This is the hand-held body of a small pistol-shaped air drill. Positions run back from its front face, on the motor axis.
1. It holds a 34 mm vane motor from 10 to 68 mm, clamped from ahead by a nose with an M36x1.5 thread. Air enters the motor from behind and leaves below, between 30 and 58 mm, into a flat on the motor's underside that leads it back as far as 61 mm. An M4 screw from below, at 18.5 mm, keeps the motor from turning.
2. It holds a valve cartridge, 13 mm across for 24 mm, then 11 mm with an O-ring. Its axis rises 16 degrees rearward through a point 87 mm back and 23.5 mm down; its front face lies 35.5 mm ahead of that point. Exhaust crosses it 11 mm from that face. Motor air leaves it upward at 21 mm, where its plain underside shuts off the duct below. An M4 screw from the right, 16.5 mm from that face, holds it.
3. The grip's heel takes an M18x1 hose bushing and an 18 x 4 mm silencer disc. An M5 air outlet faces rearward.
4. It bears 6.2 bar and a push of up to 890 N from an oily hand.
5. Quantity: 1,000 a year.

A pistol shape with a thick grip is mostly waste if milled, and 1,000 a year won't repay a pressure die, so I cast it in A356 in a gravity die and powder coat it. The die parts down the middle; the grip, its diamond studs and its underside all taper away from that plane.

The motor bore is 34 mm, down to a shoulder at 68 mm where it narrows to 30 mm. That shoulder takes the clamping force, and the space behind it is the air chamber. About 3.4 mm of wall stays round the bore: at full line pressure, 0.62 × 17 / 3.4 = 3 MPa.

The grip is about 45 by 30 mm. The exhaust duct, 7.5 mm, and the motor's air duct, 5.5 mm, both run parallel to it and lie within the silencer's 16.5 mm well. They are drilled from below and need no plugs. The bores that O-rings slide into open 0.5 mm wider, at 30 degrees, so that the rings aren't cut.

The model, in FreeCAD:

```python
"""Housing."""

import FreeCAD as App
import Part
from FreeCAD import Vector
from math import copysign, cos, radians, sin, tan


def steps(*parts, start=0):
    """A turned outline (z, diameter) from steps (diameter, length) and cones (from, to, length)."""
    points = []
    for *sizes, length in parts:
        points += [(start, sizes[0]), (start := round(start + length, 3), sizes[-1])]
    return list(dict.fromkeys(points))


def polar(r, angle):
    return r * cos(radians(angle)), r * sin(radians(angle))


def led_in(d, length, angle):
    """The steps of a bore that an O-ring slides into: its lead-in and its land."""
    lead = round(LEAD_IN / 2 / tan(radians(angle)), 2)
    return (d + LEAD_IN, d, lead), (d, length - lead)


YZ = App.Placement(Vector(0, 0, 0), App.Rotation(Vector(0, 1, 0), Vector(0, 0, 1), Vector(1, 0, 0), "ZXY"))  # normal +x
XZ = App.Placement(Vector(0, 0, 0), App.Rotation(Vector(1, 0, 0), 90))  # normal -y
LEAD_IN = 0.5
MILLED_LEAD = 30
BARREL = [(0, -21.5, 21.5, 21.5), (4, -25, 21.5, 21.5), (30, -25, 21, 21.5), (50, -23.5, 20.6, 21.2), (80, -22, 20.3, 20.5), (88, -20.5, 18.8, 19), (94, -17, 14, 15), (97, -12, 9.5, 10)]
PAD = [(19, -5, 12, 18.5), (22, -10.5, 18, 23.5), (50, -8.5, 17.5, 23.3), (80, -6, 17, 22.3), (91, -4, 10, 14.5)]
GRIP = [((48, -4), (94, -4), 18), ((48, -14), (96.5, -12), 17.3), ((48.5, -25), (97.5, -19), 16), ((51, -38), (100, -29), 15.2), ((53.5, -45), (101.5, -33), 15), ((60, -49), (103, -37), 15),
        ((64, -57), (106, -44), 15), ((69, -75), (112.5, -65), 15), ((75.5, -100), (121.5, -95), 15), ((77.5, -107), (123, -102), 15), ((77, -111), (123.5, -106), 15.5)]
BARREL_FULL, PAD_FULL, PAD_WIDEST, GRIP_FULL, GRIP_W = 2.1, 2.3, 0.27, 2.6, 30
RAKE, VALVE_X, VALVE_Z = 16, 87, -23.5
GRIP_PLANE = App.Placement(Vector(VALVE_X, 0, VALVE_Z), App.Rotation(Vector(0, 1, 0), -RAKE))  # x along the valve, z up the grip
STUD_MIDDLE, STUD_TOP, STUD_ROWS, STUD_ACROSS, STUD_DOWN, STUD_H = -8.5, -18.2, 8, 8.6, 7.4, 0.9
VALVE_FACE = -35.5
VALVE_FLOOR = 7
VALVE_D = 13
POCKET_D = 11
TRIGGER_ROOM, UNREAMED, VALVE_L = 19.5, 0.6, 24
INLET_AT, INLET_SEAT, INLET_BOSS, INLET_PASSAGE, INLET_DEPTH = 1.5, -88.5, 23, 8, 11.5
FEED_AT, EXHAUST_AT = -14.5, -24.5
DUCTS = [(EXHAUST_AT, 7.5, 17), (FEED_AT, 5.5, 14)]  # place, diameter and top
MUFFLER_AT, MUFFLER_D, MUFFLER_T, MUFFLER_SEAT, WELL_D, WELL_TOP = -20, 18, 4, -66, 16.5, -16
CIRCLIP_GROOVE = steps((19, 1.1), start=MUFFLER_SEAT - MUFFLER_T - 1.1)  # DIN 472
MOTOR_D = 34
NOSE_THREAD = 36
NOSE_PITCH = 1.5
FINE_THREAD = 18
SEAL_MOUTH = 18.3
RELIEF = 1.5
MOTOR_ROOM = steps((NOSE_THREAD, 11.5), (NOSE_THREAD - NOSE_PITCH, 2.5), (MOTOR_D, 54), (30, 12))
INLET_ROOM = steps((25, 4), *led_in(SEAL_MOUTH, RELIEF, MILLED_LEAD), (FINE_THREAD, INLET_DEPTH - RELIEF), (FINE_THREAD - 1, 2.5), (INLET_PASSAGE, -INLET_SEAT - INLET_DEPTH - 2.5), start=INLET_SEAT - 4)
VALVE_ROOM = steps((TRIGGER_ROOM, 6), (VALVE_D, VALVE_L), (VALVE_D - 0.2, UNREAMED), (VALVE_D - 0.2, POCKET_D + LEAD_IN, 0.25), *led_in(POCKET_D, VALVE_FLOOR - VALVE_FACE - VALVE_L - UNREAMED - 0.25, MILLED_LEAD), start=-6)
BACK_X, PORT_Z, PORT_D = BARREL[-1][0], 3, 5
PORT_DEPTH = 11.5
KEY_SCREW_X = 18.5
BUSH_SCREW_AT = -19


def half(outline):
    """The half section of a turned piece."""
    points = [Vector(d / 2, 0, z) for z, d in [(outline[0][0], 0), *outline, (outline[-1][0], 0)]]
    return Part.Face(Part.makePolygon(points + points[:1]))


def turned(outline):
    return half(outline).revolve(Vector(0, 0, 0), Vector(0, 0, 1), 360)


def bores(body, outline, places, plane=App.Placement()):
    """Cuts a stepped hole at each place of the plane, along its normal."""
    for x, y in places:
        place = plane * App.Placement(Vector(x, y, 0), App.Rotation())
        body = body.cut(turned(outline).transformed(place.toMatrix()))
    return body


def oval(a, b, width, full, widest):
    """A section of the housing, from point a to point b on the parting plane, and fuller than an ellipse."""
    a, b = Vector(a[0], 0, a[1]), Vector(b[0], 0, b[1])
    swell = lambda v: copysign(abs(round(v, 9)) ** (2 / full), v)
    points = [a + (b - a) * (widest + swell(u) * (widest if u < 0 else 1 - widest)) + Vector(0, width * swell(v), 0) for u, v in (polar(1, k * 22.5) for k in range(16))]
    curve = Part.BSplineCurve()
    curve.interpolate(Points=points, PeriodicFlag=True, Parameters=[float(k) for k in range(17)])
    return Part.Wire(curve.toShape())


def flowing(rows, full, widest=0.5, count=30):
    """A smooth body through rows (a, b, half width), lofted at even steps so that it doesn't bulge."""
    rows = [(*a, *b, w) for a, b, w in rows]
    gaps = [max(abs(v - u) for u, v in zip(p, q)) for p, q in zip(rows, rows[1:])]
    rates = [[(v - u) / h for u, v in zip(p, q)] for p, q, h in zip(rows, rows[1:], gaps)]
    slopes = [rates[0], *([2 * u * v / (u + v) if u * v > 0 else 0 for u, v in zip(p, q)] for p, q in zip(rates, rates[1:])), rates[-1]]
    sections = []
    for i in range(count):
        s, k = i * sum(gaps) / (count - 1), 0
        while k < len(gaps) - 1 and s > gaps[k]:
            s, k = s - gaps[k], k + 1
        t, h = s / gaps[k], gaps[k]
        r = [(1 + 2 * t) * (1 - t) ** 2 * u + t * (1 - t) ** 2 * h * p + t * t * (3 - 2 * t) * v + t * t * (t - 1) * h * q for u, v, p, q in zip(rows[k], rows[k + 1], slopes[k], slopes[k + 1])]
        sections.append(oval(r[:2], r[2:4], r[4], full, widest))
    return Part.makeLoft(sections, True, False, False, 8)


def along_valve(at):
    return GRIP_PLANE * App.Placement(Vector(at, 0, 0), YZ.Rotation)


def housing_form():
    """The outside of the casting: barrel, side pads, studded grip and inlet boss."""
    stud = Part.makeLoft([
        Part.makePolygon([Vector(u * size, v * size, high) for u, v in ((3, 0), (0, 4), (-3, 0), (0, -4), (3, 0))])
        for size, high in ((1, 0), (0.1, 1 + STUD_H))
    ], True)

    barrel, pad = (
        flowing([((x, low), (x, high), width) for x, low, high, width in rows], *shape)
        for rows, *shape in ((BARREL, BARREL_FULL), (PAD, PAD_FULL, PAD_WIDEST))
    )
    form = barrel.fuse(pad).fuse(flowing(GRIP, GRIP_FULL))

    toe, heel = (Vector(x, 0, z) for x, z in GRIP[-1][:2])
    along, across = (heel - toe).normalize(), Vector(0, 1, 0)
    up = along.cross(across)
    outline = [toe - along * 60 + across * u + up * v for u, v in ((0, 0.1), (-20, 0.8), (-20, -1), (20, -1), (20, 0.8), (0, 0.1))]
    form = form.cut(Part.Face(Part.makePolygon(outline)).extrude(along * 120))  # draft under the grip

    boss = Part.makeCone(INLET_BOSS / 2, INLET_BOSS / 2 - 1, 10)
    place = GRIP_PLANE * App.Placement(Vector(INLET_AT, 0, INLET_SEAT), App.Rotation())
    form = form.fuse(boss.transformed(place.toMatrix()))

    studs = []
    for row in range(STUD_ROWS):
        for i in range(2 + row % 2):
            k = i - (1 + row % 2) / 2
            for side in (-1, 1):
                at = Vector(STUD_MIDDLE + k * STUD_ACROSS, side * (GRIP_W / 2 - 1 - 0.45 * k * k), STUD_TOP - row * STUD_DOWN)
                place = GRIP_PLANE * App.Placement(at, App.Rotation(Vector(1, 0, 0), -90 * side))
                studs.append(stud.transformed(place.toMatrix()))
    return form.multiFuse(studs)


housing = housing_form()
housing = bores(housing, MOTOR_ROOM, [(0, 0)], YZ)
housing = bores(housing, steps((PORT_D - 0.8, BACK_X - PORT_DEPTH - 79), (PORT_D, PORT_DEPTH), start=79), [(0, PORT_Z)], YZ)
housing = bores(housing, steps((4, 12), start=-27), [(KEY_SCREW_X, 0)])
housing = bores(housing, VALVE_ROOM, [(0, 0)], along_valve(VALVE_FACE))
housing = bores(housing, INLET_ROOM, [(INLET_AT, 0)], GRIP_PLANE)
housing = bores(housing, steps((MUFFLER_D, MUFFLER_SEAT - INLET_SEAT), (WELL_D, WELL_TOP - MUFFLER_SEAT), start=INLET_SEAT), [(MUFFLER_AT, 0)], GRIP_PLANE)
housing = bores(housing, CIRCLIP_GROOVE, [(MUFFLER_AT, 0)], GRIP_PLANE)
housing = bores(housing, steps((4, GRIP_W), start=-GRIP_W), [(BUSH_SCREW_AT, 0)], GRIP_PLANE * XZ)
for duct, d, top in DUCTS:
    housing = bores(housing, steps((d, top - INLET_SEAT), start=INLET_SEAT), [(duct, 0)], GRIP_PLANE)

result = housing.removeSplitter()
Part.show(result)
```
